A camera drone carries its gimbal on two 12 mm rails under a flat deck, and each rail hangs at two points. Your part is the hanger at one such point.

Measure from the rail's axis. The deck's underside is 11.5 mm above it, with 2.7 mm holes for M2.5 screws 8 mm to each side. The screws come down through the deck, 4 mm past its underside. The rail sits in a rubber grommet whose neck is 16.1 mm across and 8 mm long between its flanges. The flanges are 19.6 mm across.

The payload pulls down with up to 31 N at a hanger, when it hangs at the end of the rails. A hard landing pushes up with 100 N. On one side a battery strap passes 13.8 mm from the rail's axis, so stay inside that. The drone is used outdoors, and we need 20,000 hangers a year.

At 20,000 a year, a small injection moulding in PA6-GF30 suits both the shape and the loads.

The hanger is a closed ring under a flat-topped block. The bore is 16 mm and the width 8 mm, so the grommet's neck fills it and the flanges hold each side. The ring is 20 mm outside, which leaves a 2 mm wall below, where only 31 N pulls. Above the bore there is 3.5 mm of material to pass the 100 N up into the deck.

The block is 23 mm wide and so reaches 11.5 mm from the axis, clear of the strap. It is deep enough for two brass M2.5 inserts, 4 mm long, in holes 5 mm deep that leave room for melted plastic. About 1 mm remains between hole and bore.

The mould parts across the middle of the width, with draft both ways. A slide forms the flat top and the insert holes.

The model, in OpenSCAD:

```openscad
// Rail hanger.

$fn = 96;
eps = 0.01;

PLATE_Z = 210;
DRAFT = 1;
PIN_DRAFT = 0.6;
LEAD_IN = 0.4;
INSERT_D = 3.5;  // M2.5 heat-set insert, made for a 3.5 hole; its larger knurl melts into the wall
INSERT_L = 4;
INSERT_SEAT = INSERT_L + 1;  // room for the melt
RAIL_Z = 198.5;
HANGER_D = 20;
HANGER_BORE = 16;
HANGER_W = 8;
HANGER_SCREW = 8;  // a screw each side of the rail
HANGER_TOP = [23, 6.5];  // width and depth of the block that takes them

top = PLATE_Z - RAIL_Z;

// A convex profile, drawn to both sides of its plane with draft.
module drafted(thickness, angle = DRAFT) {
    hull() {
        linear_extrude(eps, center = true)
            children();
        for (z = [-thickness / 2, thickness / 2 - eps])
            translate([0, 0, z])
                linear_extrude(eps)
                    offset(delta = -thickness / 2 * tan(angle))
                        children();
    }
}

// A bore that two pins form, with a lead-in at each end; the pins meet at z = 0, where it is d across.
module cored_bore(d, length) {
    mouth = d / 2 + length / 2 * tan(PIN_DRAFT);
    rotate_extrude()
        polygon([
            [0, -length / 2 - eps],
            [mouth + LEAD_IN + eps, -length / 2 - eps],
            [mouth, -length / 2 + LEAD_IN],
            [d / 2, 0],
            [mouth, length / 2 - LEAD_IN],
            [mouth + LEAD_IN + eps, length / 2 + eps],
            [0, length / 2 + eps]
        ]);
}

module hanger_holes() {
    for (x = [HANGER_SCREW, -HANGER_SCREW])
        translate([x, top - INSERT_SEAT, 0])
            rotate([-90, 0, 0])
                cylinder(d = INSERT_D, h = INSERT_SEAT + eps);
}

module block() {
    half = HANGER_TOP[0] / 2;
    deep = HANGER_TOP[1];
    ring = [for (i = [0:40]) let (a = 195 + 150 * i / 40) HANGER_D / 2 * [cos(a), sin(a)]];
    polygon(concat(ring, [
        [half, top - deep],
        [half, top + 1],
        [-half, top + 1],
        [-half, top - deep]
    ]));
}

// The rail runs along z; +y is up.
module hanger() {
    difference() {
        drafted(HANGER_W)
            block();
        translate([-HANGER_TOP[0], top, -HANGER_W])
            cube([2 * HANGER_TOP[0], 2, 2 * HANGER_W]);
        cored_bore(HANGER_BORE, HANGER_W);
        hanger_holes();
    }
}

hanger();
```
